A surgical robot's cart has a tall head with a plastic shell on each side. On each side one part ties the two frame posts together and holds shell and outer panel. Datum: x forward from the rear axle, z up from the floor.

- Posts are 40 mm square steel, centred at x = −190 and x = 65, and run up to z = 1384. The part is joined to them for good.
- The posts' outer faces lie 6 mm inside the shell's inner face.
- Four M5 screws come through panel and shell at (x, z) = (−158, 1322), (−8, 1320), (19, 1132) and (−158, 1092). They must be removable from outside, with no access behind.
- A 250 N push may land anywhere on the panel.
- Indoor use, wiped with disinfectant.
- 80 a year.

The gap between posts and shell is 6 mm, so a 6 mm plate fills it. The screws then clamp the shell against solid metal, and M5 threads cut straight into the plate get 6 mm of length, with no loose nuts. S235 welds to the posts. Laser cutting gives the outline with no tooling.

The plate runs from x = −194 to 69 and so laps each post by 24 mm, which leaves room for a weld along its edge. It is 265 mm high, enough to take in all four screws.

A 125 × 160 mm window with 20 mm corners removes about 0.9 kg where no screw lands. The narrowest strip left is the upper one, 45 mm high. With 250 N in the middle of its 215 mm span it sees 250 × 215/4 ÷ 270 = 50 MPa, well below the steel's 235 MPa.

The part in FreeCAD (millimetres):

```python
"""Head plate."""

import FreeCAD as App
import Part
from FreeCAD import Vector

PANEL_SCREWS = [(-158, 1322), (-8, 1320), (19, 1132), (-158, 1092)]
POST_X = (-190, 65)
PLATE_T = 6


def rounded_box(x, z, thickness, radius):
    """A box centred on y = 0, with its four edges along y rounded."""
    box = Part.makeBox(x[1] - x[0], thickness, z[1] - z[0], Vector(x[0], -thickness / 2, z[0]))
    edges = [e for e in box.Edges if e.BoundBox.YLength > thickness / 2]
    return box.makeFillet(radius, edges)


def holes(points, d, depth):
    """Cylinders along y, centred on y = 0, at those (x, z) points."""
    return [Part.makeCylinder(d / 2, depth, Vector(x, -depth / 2, z), Vector(0, 1, 0)) for x, z in points]


plate = rounded_box((POST_X[0] - 4, POST_X[1] + 4), (1075, 1340), PLATE_T, 8)
plate = plate.cut(rounded_box((-135, -10), (1135, 1295), 2 * PLATE_T, 20))
for hole in holes(PANEL_SCREWS, 5, 2 * PLATE_T):
    plate = plate.cut(hole)

result = plate
Part.show(result)
```
